Under the seat of a shower chair, a member on each side ties the front leg to the rear leg and holds up the rear of the seat. Take as datum the point where its axis crosses the front leg's axis. The rear leg's axis crosses 357.4 mm further on. Both legs are 22 mm steel tubes, and their tops lean toward each other: the front one 19.7° from square to this member, the rear one 5.3°. A 19 mm cross tube is welded to its inner side 256 mm from the datum and brings down 460 N at worst. Splayed legs on a slippery floor add a pull of about 300 N. The chair is showered daily, and the welded frame passes through pretreatment baths before coating. Yearly need: 40,000.

The pull is small, so bending by the cross tube decides the section. Taken as free to turn at both legs, a 19 x 1.6 mm tube sees 460 x 256 x 101 / 357 / 351 mm³ = 95 MPa, against about 220 MPa for DX51D. The tube is seam-welded from galvanised strip, so its bore is protected where no coat reaches.

It is sawn, and each end is notched to a 22 mm saddle at that leg's own angle, so it fits closely between the legs and can be welded all round. Welding closes the tube. A 5 mm hole underneath near each end, 22 mm from the leg's axis, lets hot gas out in welding, and later the bath liquid and shower water.

The part in FreeCAD (millimetres):

```python
"""Side rail, along x from front to rear. The origin lies halfway between the legs' axes, so the brief's datum is at x = -178.7."""

import math
import FreeCAD as App
import Part
from FreeCAD import Vector

TUBE_D = 22
ARM_LENGTH = 260  # corner to corner
LEG_LENGTH = 567  # corner to the leg's end
SPLAY = 12.5
BUTTON_END = 40  # button to the leg's end
RAIL_D = 19  # side rails, cross tubes and seat hoop
RAIL_WALL = 1.6  # side rails and cross tubes
RAIL_FRONT_Z, RAIL_REAR_Z = 419, 464  # where a side rail meets the front and the rear leg
COPE_SHORT = {TUBE_D: 7, RAIL_D: 5}  # a notched tube ends so far short of the axis of the tube that it meets
VENT_D, VENT_END = 5, 22  # at each end: vents a closed tube in welding, and drains it after the baths and in use
HOLE_COUNT = 6
HOLE_PITCH = 25
FIRST_HOLE = 85  # from the lower end
SETTING = 2  # holes above the lowest
FOOT_D = 30
FOOT_T = 6
FOOT_R = 3
SIN, COS = math.sin(math.radians(SPLAY)), math.cos(math.radians(SPLAY))
HOLES = [FIRST_HOLE + k * HOLE_PITCH for k in range(HOLE_COUNT)]
BUTTON_AT = HOLES[SETTING]
LEG_REACH = LEG_LENGTH - BUTTON_END + BUTTON_AT  # corner to the extension's lower end
FOOT_Z = FOOT_R + (FOOT_T - FOOT_R) * COS + (FOOT_D / 2 - FOOT_R) * SIN
FOOT_Y = ARM_LENGTH / 2 + LEG_REACH * SIN
SPREAD = FOOT_Y + FOOT_Z * SIN / COS  # where a leg's axis meets the floor
RAIL_FRONT = Vector(0, RAIL_FRONT_Z * SIN / COS - SPREAD, RAIL_FRONT_Z)
RAIL_REAR = Vector(0, SPREAD - RAIL_REAR_Z * SIN / COS, RAIL_REAR_Z)
RAIL = RAIL_REAR - RAIL_FRONT
RAIL_SLOPE = math.degrees(math.atan2(RAIL.z, RAIL.y))
SIDE_RAIL = (RAIL.Length / 2, TUBE_D, [SPLAY + RAIL_SLOPE, RAIL_SLOPE - SPLAY])


def notched_tube(half, diameter, leans):
    """Tube along x, notched to sit on the two tubes whose axes cross it at -half and half, with two vents underneath."""
    end = half - COPE_SHORT[diameter]
    start, along = Vector(-end, 0, 0), Vector(1, 0, 0)
    tube = Part.makeCylinder(RAIL_D / 2, 2 * end, start, along).cut(
        Part.makeCylinder(RAIL_D / 2 - RAIL_WALL, 2 * end, start, along)
    )
    for side, lean in zip((-1, 1), leans):
        # the axis points down at -half and up at half, which keeps the cylinder's seam off the notch
        angle = math.radians(lean)
        axis = Vector(side * math.sin(angle), 0, side * math.cos(angle))
        base = Vector(side * half, 0, 0) - axis * diameter
        tube = tube.cut(Part.makeCylinder(diameter / 2, 2 * diameter, base, axis))
    for x in (VENT_END - half, half - VENT_END):
        tube = tube.cut(Part.makeCylinder(VENT_D / 2, RAIL_D, Vector(x, 0, 0), Vector(0, 0, -1)))
    return tube


result = notched_tube(*SIDE_RAIL)
Part.show(result)
```
